One piece has to turn the forearm of a welding robot, join it to the motor console behind, and give an oil seal its track. z runs forward.

- Pinion: module 1, 13 teeth, shift +0.3, 20°, 78.5 mm off the axis, teeth from z −58 to −42. Ratio about 11:1; backlash 0.03.
- Forearm: end face at z −28, bore 63 x 6 deep. A bearing there, bore 80, must be clamped through a shim ring 80 x 86.
- Console: face at z −80, bore 84 x 2 deep.
- Six M5 screws run from console to forearm on a 71 mm circle, at 7.65°, 97.65°, 142.65°, 187.65°, 277.65° and 322.65° from the left, counted upward.
- Seal lip, 90 mm, between z −72 and −60.
- Two 12 mm shafts pass through, 22 mm off the axis.

The gear room has a radius of 76 mm. Torque is 40 N m at peak, at 280°/s. Tooth grinding is bought outside. Yearly need: 1,000.

With 78.5 mm between centres and 13 teeth on the pinion, the gear gets 144 teeth, 11.1:1. Its shift is −0.3, which balances the pinion's and keeps the centre distance standard. The tips reach 72.7 mm, inside the 76 mm room.

Peak tooth force is only 40 / 0.072 = 560 N, or about 90 N/mm² at the root on a 14 mm face. Tempered 42CrMo4 needs no case for that, but the flanks do. Against the pinion's 13 mm pitch circle they press with 190 x 2.5 x √(560 / (14 x 13) x 12.1 / 11.1) = 870 N/mm² at peak, and tempered they bear only some 750 for good. So the teeth must be hardened by induction to about 50 HRC, which bears over 1,000. The same is done under the seal, where the 90 mm hub has to resist a rubbing lip. Hub and pilots are ground after that, and the flanks are ground outside to hold the backlash.

The front hub is 86 mm across, so its face presses on the shim and clamps the bearing. Pilots of 63 and 84 mm centre the forearm and the console.

The seal comes on from behind, and a plain 3 mm step at z −80 with only a 0.3 mm chamfer could cut its lip. So the 84 mm runs on to z −79.5, and a smooth cone rises from there to 90 mm at z −73, at 25°, 1 mm short of the seal. This also avoids a double seat: the pilot is as long as the console's bore is deep, so a shoulder at z −80 would meet the console together with the pilot's end. The cone starts 0.5 mm clear of the console's face, and the console stands on the pilot's end alone.

The 59 mm bore clears the shafts by 1.5 mm. Between it and the screw holes 3.25 mm of steel remain.

The part in CadQuery (millimetres):

```python
"""Roll gear."""

import math
import cadquery as cq


def polar(radius, angle, centre=(0, 0)):
    return centre[0] + radius * math.cos(math.radians(angle)), centre[1] + radius * math.sin(math.radians(angle))


def angle_between(a, b, opposite):
    return math.degrees(math.acos((a * a + b * b - opposite * opposite) / (2 * a * b)))


def centres(stage):
    return stage[0] * (stage[1] + stage[2]) / 2


def tip(stage, k):
    return stage[0] * (stage[k] + 2)


FINE_EDGE = 0.3
PLAY = 0.04  # a pilot under its bore
BACKLASH = 0.03
CLEAR = {5: 5.5}
ROLL_2 = (1, 13, 144)
ROLL_SHIFT = 0.3
ROLL_FLOOR = -28
CONSOLE_X = -80
BOTTOM, TOP = CONSOLE_X - 2, ROLL_FLOOR + 4
TEETH_START, TEETH_END = -57, -43
PILOT_R = (84 - PLAY) / 2
TRACK_R = 90 / 2
TIP_R = tip(ROLL_2, 2) / 2 - ROLL_SHIFT
HUB_R = 86 / 2
SPIGOT_R = (63 - PLAY) / 2
BORE_R = 59 / 2
WRIST_SPUR = (0.5, 18, 72)
PINION_Y, DRIVE_R = 27.5, 22
DRIVE_ANGLE = angle_between(PINION_Y, DRIVE_R, centres(WRIST_SPUR))
TUBE_SCREWS = [polar(35.5, DRIVE_ANGLE - a) for a in (45, 90, 135, -45, -90, -135)]


def flank(module, teeth, shift, thinner, addendum, dedendum=1.25, count=3):
    """(radius, half the tooth's angle) up an involute flank of 20 degrees."""
    pitch, alpha = module * teeth / 2, math.radians(20)
    base, root, top = pitch * math.cos(alpha), pitch - (dedendum - shift) * module, pitch + (addendum + shift) * module
    half = (math.pi / 2 + 2 * shift * math.tan(alpha) - thinner / module) / teeth + math.tan(alpha) - alpha
    radii = [root + (top - root) * k / (count - 1) for k in range(count)]
    return [(r, math.degrees(half - math.tan(a := math.acos(base / r)) + a)) for r in radii]


def tooth_gaps(module, teeth, start, end, shift=0):
    side = flank(module, teeth, shift, BACKLASH / 2, 1.05)
    falling = [polar(r, a) for r, a in side]
    rising = [polar(r, 360 / teeth - a) for r, a in side]
    gap = (
        cq.Workplane("XY", origin=(0, 0, start))
        .moveTo(*falling[2])
        .threePointArc(falling[1], falling[0])
        .lineTo(*rising[0])
        .threePointArc(rising[1], rising[2])
        .close()
        .extrude(end - start)
    )
    turns = [gap.rotate((0, 0, 0), (0, 0, 1), 360 * k / teeth).val() for k in range(teeth)]
    return cq.Workplane(obj=cq.Compound.makeCompound(turns))


# A cone leads the seal's lip up to its track. It starts clear of the console, which stands on the pilot's end alone
gear = (
    cq.Workplane("XZ")
    .polyline([
        (BORE_R + FINE_EDGE, BOTTOM),
        (PILOT_R - FINE_EDGE, BOTTOM),
        (PILOT_R, BOTTOM + FINE_EDGE),
        (PILOT_R, CONSOLE_X + 0.5),
        (TRACK_R, -73),
        (TRACK_R, TEETH_START),
        (TIP_R - FINE_EDGE, TEETH_START),
        (TIP_R, TEETH_START + FINE_EDGE),
        (TIP_R, TEETH_END - FINE_EDGE),
        (TIP_R - FINE_EDGE, TEETH_END),
        (HUB_R, TEETH_END),
        (HUB_R, ROLL_FLOOR - FINE_EDGE),
        (HUB_R - FINE_EDGE, ROLL_FLOOR),
        (SPIGOT_R, ROLL_FLOOR),
        (SPIGOT_R, TOP - FINE_EDGE),
        (SPIGOT_R - FINE_EDGE, TOP),
        (BORE_R + FINE_EDGE, TOP),
        (BORE_R, TOP - FINE_EDGE),
        (BORE_R, BOTTOM + FINE_EDGE),
    ])
    .close()
    .revolve(360, (0, 0, 0), (0, 1, 0))
)

screw_holes = (
    cq.Workplane("XY", origin=(0, 0, BOTTOM))
    .pushPoints(TUBE_SCREWS)
    .circle(CLEAR[5] / 2)
    .extrude(ROLL_FLOOR - BOTTOM)
)
gear = gear.cut(screw_holes)
gear = gear.cut(tooth_gaps(ROLL_2[0], ROLL_2[2], TEETH_START, TEETH_END, -ROLL_SHIFT), clean=False)

result = gear
```
